Where a welding gun's live front end meets its dead steel neck, this ring separates them and gives the gas nozzle an insulated stop.

Distances run rearwards from the live head's rear face, all on one axis.
- Live core: 15.8 mm diameter, passing right through.
- Its PTFE sleeve, 17.4 mm, begins at 16 mm.
- Neck's steel skin, 19 mm, begins at 20 mm with a tapered lead-in; its full diameter starts by 21.5 mm.
- Nozzle: 19 mm nominal bore, slides over the head and stops at 13 mm.
- The head must tighten on the core's shoulder, never on this ring.
- It is pushed on by hand, stays on when the head is off, and seals the neck's end against dust.
- Welding heat and spatter; 113 V.
- Quantity: 1,000 a year.

Heat rules out ordinary thermoplastics, so the ring is bakelite, compression moulded. That needs only a simple mould at this quantity.

Outside, a 19 mm nose enters the nozzle and a 27 mm collar at 13 mm stops it. The mould parts at the collar's front face, and every surface drafts 0.6° away from it or towards an end.

Inside, the bore steps from 16.1 to 17.7 to 19.3 mm, 0.3 mm over each layer of the neck. The steps lie at 15.5 and 19.5 mm, half a millimetre short of the sleeve and the skin. This float lets the head seat on the core.

An O-ring holds the ring on and seals it. Its groove, 21.9 mm in diameter and 2.4 mm wide, squeezes a 1.8 mm cord by 19% on the 19 mm skin. It starts at 23 mm, behind the lead-in. A mould can't release such an undercut, so the groove is turned afterwards.

The model, in FreeCAD:

```python
"""Neck insulator. Pushed onto the armour's end, and trapped by the head."""

from math import radians, tan

import FreeCAD as App
import Part
from FreeCAD import Vector

MOULD_GAP = 0.3
CUP_Z = 3
CUP_FLOOR = 5
BLOCK_Z = CUP_Z + CUP_FLOOR
NECK_D, CORE_D = 19, 15.8
ARMOUR_BORE = 17.65
SLEEVE_D = 17.4
TIP_L = 25.5
ARMOUR = (NECK_D, ARMOUR_BORE, CUP_Z, 81)
SLEEVE = (SLEEVE_D, CORE_D, BLOCK_Z, 77)
HEAD_L = 35.5
COLLAR_D, COLLAR_Z, INSULATOR_L = 27, 13, 29
INSULATOR_FLOAT = 0.5  # so that the head seats on the core's shoulder and not on the insulator
GRIP_GROOVE = (21.9, 23, 25.4)  # for the O-ring that holds it on and seals the armour's end
DRAFT = tan(radians(0.6))


def half_section(*corners):
    """Section of a round piece. A corner is (diameter, height)."""
    points = [Vector(d / 2, 0, z) for d, z in corners]
    return Part.Face(Part.makePolygon(points + points[:1]))


def insulator_moulding():
    step, stop = [layer[3] - TIP_L - HEAD_L - INSULATOR_FLOAT for layer in (SLEEVE, ARMOUR)]
    core, sleeve, neck = [d + MOULD_GAP for d in (CORE_D, SLEEVE_D, NECK_D)]
    chamfer = 2
    return half_section(
        (core, 0), (NECK_D - 2 * DRAFT * COLLAR_Z, 0), (NECK_D, COLLAR_Z), (COLLAR_D, COLLAR_Z),
        (COLLAR_D - 2 * DRAFT * (INSULATOR_L - chamfer - COLLAR_Z), INSULATOR_L - chamfer),
        (COLLAR_D - 2 * DRAFT * (INSULATOR_L - COLLAR_Z) - 2 * chamfer, INSULATOR_L),
        (neck + 2 * DRAFT * (INSULATOR_L - stop), INSULATOR_L),
        (neck, stop), (sleeve + 2 * DRAFT * (stop - step), stop), (sleeve, step), (core + 2 * DRAFT * step, step),
    ).revolve(Vector(0, 0, 0), Vector(0, 0, 1), 360)


d, low, high = GRIP_GROOVE
groove = Part.makeCylinder(d / 2, high - low, Vector(0, 0, low))

result = insulator_moulding().cut(groove)
Part.show(result)
```
